- Job: a frame round the camera opening in the nose of a small quadcopter. It is the first thing a buyer sees, and should look like metal.
- Datum: centre of the opening, on the nose's front face. The face is slightly crowned (300 mm radius, foremost where the shells meet), 24 mm wide, and reaches 16.5 mm above the datum and 6 mm below.
- Opening: 13 mm wide with a round top, open at the bottom.
- Camera: a barrel of 10.4 mm diameter in the opening. It swings down by 80°, and its edge then passes up to 1 mm in front of the face.
- Upper and lower shell meet 9.6 mm above the datum. Their 1 mm wall leaves a slot there, 8.2 mm wide and 1.8 mm high. Two screw posts of the lower shell stand right behind the wall, 13.3 mm apart; between them, inner parts begin 3 mm behind the face.
- Only light knocks; dry outdoor use.
- 50,000 a year.

The bezel must frame the lens without getting in the way of its swing, and stay on without visible fixings. It is an arch, 22 mm wide and 1.4 mm thick, open at the foot like the nose behind it. Its inner radius is 7.2 mm, so the 10.4 mm barrel has 2 mm to each side as it swings through.

A T-shaped tab on the back holds it. The 8 mm neck lies in the slot between the shells, and the 11 mm head sits behind their wall. Closing the shells traps it, and the wide neck keeps it from turning. But the feet hang 14.5 mm below the tab: the neck's 0.2 mm of play lets them swing 0.7 mm forward, and the crowned face falls back 0.35 mm there, so on the tab alone they could stand 1 mm off the nose and rattle. A pad of double-sided foam tape, 0.3 mm thick, 2 mm wide and 3 mm high, therefore holds each foot to the nose. It sits 0.5 mm above the foot's rounded end, where the crown leaves 0.2 to 0.33 mm behind the flat back, and the soft foam follows that slope. The feet are pressed on once the tab lies in the lower shell, before the upper one closes over it.

It is moulded in ABS, which takes silver paint well. The mould parts at the flat back, and one slide forms the space beside the T's neck. The front edges are rounded by 0.9 mm, so there is no sharp rim for the paint to leave bare.

The model, in CadQuery:

```python
"""Bezel. The brief's datum lies at (0, NOSE_Y, PIVOT_Z); the front looks to -y, and z points up."""

import cadquery as cq

WALL = 1.0
PLAY = 0.1  # a side, round pieces that lie in a moulded seat
SEAM_BODY = 36
NOSE_Y = -65.5
BEZEL_TOP, BEZEL_FOOT, BEZEL_HALF, BEZEL_THICK, BEZEL_CROWN, BEZEL_CORNER = 42.2, 21.5, 11, 1.4, 0.8, 3
BEZEL_NECK, BEZEL_HEAD, BEZEL_TAB_HIGH = 8, 11, 1.6
PIVOT_Z = 26.4
SLOT_HALF = 6.4

arch, half, foot = SLOT_HALF + 0.8, BEZEL_HALF, BEZEL_FOOT
shoulder_x, shoulder_z = half - 0.4, BEZEL_TOP - BEZEL_CROWN
face = (
    cq.Sketch()
    .arc((-shoulder_x, shoulder_z), (-half, PIVOT_Z + 6), (-(half - 1.1), foot))
    .segment((-(half - 1.1), foot), (-(arch + 0.1), foot))
    .segment((-(arch + 0.1), foot), (-arch, PIVOT_Z))
    .arc((-arch, PIVOT_Z), (0, PIVOT_Z + arch), (arch, PIVOT_Z))
    .segment((arch, PIVOT_Z), (arch + 0.1, foot))
    .segment((arch + 0.1, foot), (half - 1.1, foot))
    .arc((half - 1.1, foot), (half, PIVOT_Z + 6), (shoulder_x, shoulder_z))
    .arc((shoulder_x, shoulder_z), (0, BEZEL_TOP), (-shoulder_x, shoulder_z))
    .assemble()
    .vertices(">Y")
    .fillet(BEZEL_CORNER)
    .reset()
    .vertices("<Y")
    .fillet(1.1)
    .reset()
)
bezel = (
    cq.Workplane("XZ", origin=(0, NOSE_Y, 0))
    .placeSketch(face)
    .extrude(BEZEL_THICK)  # on its flat back, a pad of foam tape, 2 x 3 x 0.3, holds each foot to the nose
    .faces("<Y")
    .edges()
    .fillet(0.9)
)

# a T-shaped tab, which the shells trap
neck = cq.Workplane("XY", origin=(0, NOSE_Y, SEAM_BODY)).box(
    BEZEL_NECK, WALL + 2 * PLAY, BEZEL_TAB_HIGH, centered=(True, False, True)
)
head = cq.Workplane("XY", origin=(0, NOSE_Y + WALL + 2 * PLAY, SEAM_BODY)).box(
    BEZEL_HEAD, WALL, BEZEL_TAB_HIGH, centered=(True, False, True)
)

result = bezel.union(neck).union(head)
```
